Suspension pivots on a robot cart have a 16 mm pin held between two welded lugs by an M10 bolt at each end, and the gap left between pin and lug comes out anywhere from 0.5 to 1.5 mm, 1 mm as drawn. Something must fill that gap after the arm is in place and the bolt has been started, and also serve as the running face for a plastic bush flange of 24 mm that pushes with up to 0.8 kN. The lug's edge may be 20 mm from the bolt's axis, water and grit get in, and 1,200 are needed a year.

A round washer would have to be threaded on before the bolt, while the arm is being held in the fork. A slot of 10.3 mm, open to one side, lets this one slide over the started bolt.

The disc is 25 mm across, so it covers the 24 mm bush flange. With the slot taken out, about 209 mm2 still bears, and 0.8 kN makes 3.8 MPa on the plastic. A tab 10 mm wide reaches 28 mm from the bolt's axis. It stands 8 mm past the lug's edge, where fingers or pliers can hold it.

It is laser cut from 1 mm stainless 420. Other sheets from 0.5 to 1.5 mm use the same outline, and the fitter picks the one that fills the gap. Soft, as the sheet is sold, 420 rusts in the wet and would roughen under the bush, so the cut shims must be vacuum hardened, held flat, and tempered at about 200 °C. The bare steel then needs no coating that the bush could wear through. Tumbling takes off the burr that would cut the bush.

The part in FreeCAD (millimetres):

```python
"""Pivot shim. Slid over a pivot's started bolt by its tab, which points along +x; it is the bush's thrust face too."""

import math

import FreeCAD as App
import Part
from FreeCAD import Vector

PIVOT_TUBE_D = 25
SHIM_T = 1  # at each end of a pin; 0.5 to 1.5 is chosen to fill the fork as it is welded

R = PIVOT_TUBE_D / 2
TAB_END = 28
TAB_Y = 10 / 2
TAB_R = 2
SLOT_R = 10.3 / 2

# where the tab and the slot meet the rim
tab_x = math.sqrt(R**2 - TAB_Y**2)
slot_x = -math.sqrt(R**2 - SLOT_R**2)
mid = TAB_R * math.sqrt(0.5)  # to the middle of a corner's arc


def line(a, b):
    return Part.LineSegment(Vector(*a), Vector(*b)).toShape()


def arc(a, b, c):
    return Part.Arc(Vector(*a), Vector(*b), Vector(*c)).toShape()


corner_x = TAB_END - TAB_R
corner_y = TAB_Y - TAB_R

outline = Part.Wire([
    arc((tab_x, TAB_Y), (0, R), (slot_x, SLOT_R)),
    line((slot_x, SLOT_R), (0, SLOT_R)),
    arc((0, SLOT_R), (SLOT_R, 0), (0, -SLOT_R)),
    line((0, -SLOT_R), (slot_x, -SLOT_R)),
    arc((slot_x, -SLOT_R), (0, -R), (tab_x, -TAB_Y)),
    line((tab_x, -TAB_Y), (corner_x, -TAB_Y)),
    arc((corner_x, -TAB_Y), (corner_x + mid, -corner_y - mid), (TAB_END, -corner_y)),
    line((TAB_END, -corner_y), (TAB_END, corner_y)),
    arc((TAB_END, corner_y), (corner_x + mid, corner_y + mid), (corner_x, TAB_Y)),
    line((corner_x, TAB_Y), (tab_x, TAB_Y)),
])

result = Part.Face(outline).extrude(Vector(0, 0, SHIM_T))
Part.show(result)
```
